Each end of the two table rails on a wet tile saw needs a seat on the frame, which makes 12,000 a year. Put the datum at the rail's M6 bolt, on the underside of the rail, x toward the rail's end. The rail is a 25 x 25 x 3 angle that ends at x = 19, with its bolt 14 mm from the heel. The frame is a 13 mm steel tube lying across the rail, its axis at x = 18 and 16 mm down. Each rail end must shift 3 mm sideways for setting. On one rail the seat also stops the table at x = -19, by a 2 mm lip that runs 1 mm below the rail. Roller rims pass 22 mm above the seat. The load is 175 N, in slurry.

At 12,000 a year a laser-cut and folded piece of 2 mm S235 is cheap and welds directly to the frame tube. It is powder coated with the frame.

The seat is 30 mm wide, with both sides folded down into a channel, so thin sheet is stiff enough under the rail. The ends of the two sides are cut to the tube's 13 mm curve. That sets height and position in the welding jig and gives the weld a close fit.

The bolt hole is a cross slot, 6.6 mm wide with 3 mm of movement each way, for setting the rail. The channel's inner end lies at x = -19, where the table's lip strikes it.

At the outer end the sheet turns up and covers the lower part of the rail's sawn end. It stands 21 mm high, 1 mm below the roller rims. The top 4 mm of the rail's leg stays bare, so its sawn edges must be deburred. Gaps beside this fold keep it clear of the side folds.

The part in FreeCAD (millimetres):

```python
"""Rail tab. x = 0 is the inner face of the upright end, 21 mm outward from the rail's bolt; z = 0 is the rail's underside."""

import FreeCAD as App
import Part
from FreeCAD import Vector

LEDGE_Z = 93.5
TUBE_D = 13
HOOP_L = 702
TUBE_Z = LEDGE_Z + TUBE_D / 2
RAIL = 25
RAIL_L = 708
RAIL_Z = 116
RAIL_BOLT = (333, 14)
TAB_T, TAB_W, TAB_L, RAIL_SET = 2, 30, 40, 3

t, drop = TAB_T, RAIL_Z - TUBE_Z
tube = (HOOP_L - RAIL_L) / 2
length = TAB_L - 2.5 * t


def round_top(box, radius):
    """Fillet the two top edges along x."""
    edges = [
        e for e in box.Edges
        if e.BoundBox.ZMin > -drop / 2 and e.BoundBox.XLength > t
    ]
    return box.makeFillet(radius, edges)


def round_heel(box, radius):
    """Fillet the bottom outer edge along y."""
    edges = [e for e in box.Edges if e.BoundBox.XMin > -t and e.BoundBox.ZMax < t]
    return box.makeFillet(radius, edges)


# channel, open below
channel = round_top(
    Part.makeBox(length, TAB_W, drop, Vector(-TAB_L, -TAB_W / 2, -drop)), 2 * t
)
channel_inside = round_top(
    Part.makeBox(
        length, TAB_W - 2 * t, drop - t, Vector(-TAB_L, -TAB_W / 2 + t, -drop)
    ),
    t,
)

# neck between the channel and the upright end
neck = Part.makeBox(
    t, TAB_W - 4 * t, t, Vector(-2.5 * t, -TAB_W / 2 + 2 * t, -t)
)

# upright end, under the rollers' rims
upright = round_heel(
    Part.makeBox(2.5 * t, TAB_W, RAIL - 4 + t, Vector(-1.5 * t, -TAB_W / 2, -t)),
    2 * t,
)
upright_inside = round_heel(
    Part.makeBox(1.5 * t, TAB_W, RAIL - 4, Vector(-1.5 * t, -TAB_W / 2, 0)), t
)

# saddle on the hoop
saddle = Part.makeCylinder(
    TUBE_D / 2, TAB_W, Vector(tube, -TAB_W / 2, -drop), Vector(0, 1, 0)
)

# the rails are set parallel to the blade in these slots
x, r = RAIL_BOLT[0] - RAIL_L / 2, 6.6 / 2
a = Vector(x + r, -RAIL_SET, 0)
b = Vector(x + r, RAIL_SET, 0)
c = Vector(x - r, RAIL_SET, 0)
d = Vector(x - r, -RAIL_SET, 0)
outline = Part.Wire([
    Part.LineSegment(a, b).toShape(),
    Part.Arc(b, Vector(x, RAIL_SET + r, 0), c).toShape(),
    Part.LineSegment(c, d).toShape(),
    Part.Arc(d, Vector(x, -RAIL_SET - r, 0), a).toShape(),
])
slot = Part.Face(outline).extrude(Vector(0, 0, -t))

result = (
    channel.cut(channel_inside)
    .fuse(neck)
    .fuse(upright.cut(upright_inside))
    .cut(saddle)
    .cut(slot)
    .removeSplitter()
)
Part.show(result)
```
